Please design the wheel that drives the track belt of a solar module cleaning robot. We need 600 a year.

Datum: the belt's centre plane, outward positive.

- Belt: T10, 100 wide, 44 teeth round the wheel on a 140.06 pitch circle. Its teeth are 2.5 high. A centre guide, 13 wide at its root and 8 at its tip, stands 6.5 above the tooth roots and must keep the belt on; the belt goes on from the side.
- Hub: a 31.96 spigot from +29 to +51. Its 58 mm flange faces outward at +29, with six M5 threads on a 45 circle.
- Fixed parts: nothing may pass -52 or +56.

Torque peaks at 20 N m. Belt tension is 200 N a run when cold, set by an idler that is then clamped 500 mm away. The wheel runs wet and gritty, without grease, and can reach 70 °C in the sun.

The wheel must grip a toothed belt, guide it without flanges and run wet. Acetal neither rusts nor needs grease, and it turns and hobs well, so no mould is needed.

The rim is 100 wide and 138.2 across, with 44 hobbed T10 gaps. A centre groove 7 deep and 8.6 wide at its floor gives the guide about 0.4 a side and 0.5 below.

The hub's flange sits well outboard, so the wheel is a cup open toward the body, with a 12 mm web from +29 to +41. The cup's 110 bore leaves 7.1 mm under the groove. The web's 32 bore centres on the spigot. Six 5.5 holes take the screws: 20 N m at 22.5 mm is 889 N, or 148 N each. Three 22 mm holes lighten the web.

Heat is the price. Over 50 K the wheel grows by about 0.8 mm in diameter and tightens the belt. Half round the wheel that is 1.2 mm more path, or 0.08% of the belt's 1440 mm. A T10 belt this wide with steel cords stretches only about 0.4% at 8 kN, so this wheel alone could add some 1.7 kN to each run's 200 N, less what the frame gives. A clamped idler won't do, nor will a weak spring: 20 N m is 286 N at the pitch circle, and in forward drive the top run carries it round the idler, which takes it twice, 571 N. The idler's designer is therefore asked for a spring between the idler and its clamp, preloaded to 700 N against a stop, no stiffer than 400 N/mm and with 2 mm to give way toward this wheel. It then starts to yield to heat at 350 N a run, but not to the torque. This wheel's 1.2 mm of path moves the idler by 0.6 mm, which adds at most 240 N, or 120 N a run, and makes 470 N a run when hot. The wheel's own shape doesn't depend on the spring, but it mustn't run hot against an idler that is clamped solid.

The part in build123d (millimetres):

```python
"""Drive pulley."""

import math
from build123d import *

CLEAR = {3: 3.4, 4: 4.5, 5: 5.5, 6: 6.6, 8: 9.0}
HALF = 137.5
TRACK_W = 100
SPAN = 114
TRACK_Y = HALF + SPAN / 2
PULLEY_TEETH = 44
PULLEY_R = 69.1
GROOVE_FLOOR, GROOVE_DEPTH, GROOVE_FLANK = 8.6, 7, 20  # measured from the belt's tooth roots
PULLEY_MODULE, PULLEY_SHIFT, PULLEY_BACKLASH = 3, 1, 0.8  # a stock hob, set out to give T10 grooves
DISH_D, DISH_DEPTH, WEB_T = 120, 9, 12
CUP_D = 110
WINDOWS = 3
WINDOW_D = 22
WINDOW_R = 43
WINDOW_TURN = 90
HUB_D = 32
HUB_SCREW_R = 22.5
WEB_Y = TRACK_Y + TRACK_W / 2 - DISH_DEPTH - WEB_T
CUT = Mode.SUBTRACT


class Rod(BasePartObject):
    """A cylinder along Z from z0 to z1."""

    def __init__(self, d, z0, z1, mode=Mode.ADD):
        super().__init__(Solid.make_cylinder(d / 2, abs(z1 - z0), Plane.XY.offset(min(z0, z1))), mode=mode)


class Turned(BasePartObject):
    """A profile of (radius, z) points revolved about Z."""

    def __init__(self, *points, mode=Mode.ADD):
        super().__init__(Solid.revolve(Face(Wire.make_polygon([(r, 0, z) for r, z in points])), 360, Axis.Z), mode=mode)


class GuideGroove(Turned):
    """The groove for the belt's guide in a wheel of radius r; sunk is how much of its depth the belt's teeth take up."""

    def __init__(self, r, z, sunk=0):
        floor = r - GROOVE_DEPTH + sunk
        mouth = GROOVE_FLOOR / 2 + (r + 1 - floor) * math.tan(math.radians(GROOVE_FLANK))
        super().__init__((floor, z - GROOVE_FLOOR / 2), (r + 1, z - mouth), (r + 1, z + mouth), (floor, z + GROOVE_FLOOR / 2), mode=CUT)


def rims(part, *places):
    """The round edges about Z at the given (diameter, z) places."""
    return [e for e in part.edges().filter_by(GeomType.CIRCLE) for d, z in places if abs(2 * e.radius - d) < 1e-3 and (e.arc_center - Vector(0, 0, z)).length < 1e-3]


def polar(r, degrees):
    return r * math.cos(math.radians(degrees)), r * math.sin(math.radians(degrees))


def tooth_gap():
    """One gap of the T10 pulley on +x, as the hob generates it."""
    pitch_r, angle = PULLEY_MODULE * PULLEY_TEETH / 2, math.radians(20)
    root = pitch_r + PULLEY_MODULE * (PULLEY_SHIFT - 1.25)
    half = (math.pi / 2 - 2 * PULLEY_SHIFT * math.tan(angle)) / PULLEY_TEETH + PULLEY_BACKLASH / 2 / pitch_r - math.tan(angle) + angle
    flank = []
    for r in (root, (root + PULLEY_R + 1) / 2, PULLEY_R + 1):
        a = math.acos(pitch_r * math.cos(angle) / r)
        flank.append(polar(r, math.degrees(half + math.tan(a) - a)))
    other = [(x, -y) for x, y in flank]
    return Face(Wire([Edge.make_three_point_arc(*other), Edge.make_line(other[2], flank[2]), Edge.make_three_point_arc(*flank[::-1]), Edge.make_three_point_arc(flank[0], (root, 0), other[0])]))


HUB_SCREWS = [polar(HUB_SCREW_R, a) for a in range(WINDOW_TURN, WINDOW_TURN + 360, 60)]


def make_pulley_blank(r=PULLEY_R):
    """A cup, open toward the body; its web is near the outer face."""
    web = WEB_Y - TRACK_Y
    with BuildPart() as p:
        Rod(2 * r, -TRACK_W / 2, TRACK_W / 2)
        Rod(CUP_D, -TRACK_W / 2, web, CUT)
        Rod(DISH_D, web + WEB_T, TRACK_W / 2, CUT)
        Hole(HUB_D / 2)
        chamfer(rims(p, (HUB_D, web), (DISH_D, TRACK_W / 2), (CUP_D, -TRACK_W / 2)), 1)
    return p.part


with BuildPart() as p:
    add(make_pulley_blank())
    GuideGroove(PULLEY_R, 0)
    with BuildSketch():
        with PolarLocations(0, PULLEY_TEETH):
            add(tooth_gap())
    extrude(amount=TRACK_W / 2, both=True, mode=CUT)
    with PolarLocations(WINDOW_R, WINDOWS, WINDOW_TURN):
        Hole(WINDOW_D / 2)
    with Locations(*HUB_SCREWS):
        Hole(CLEAR[5] / 2)

result = p.part
```
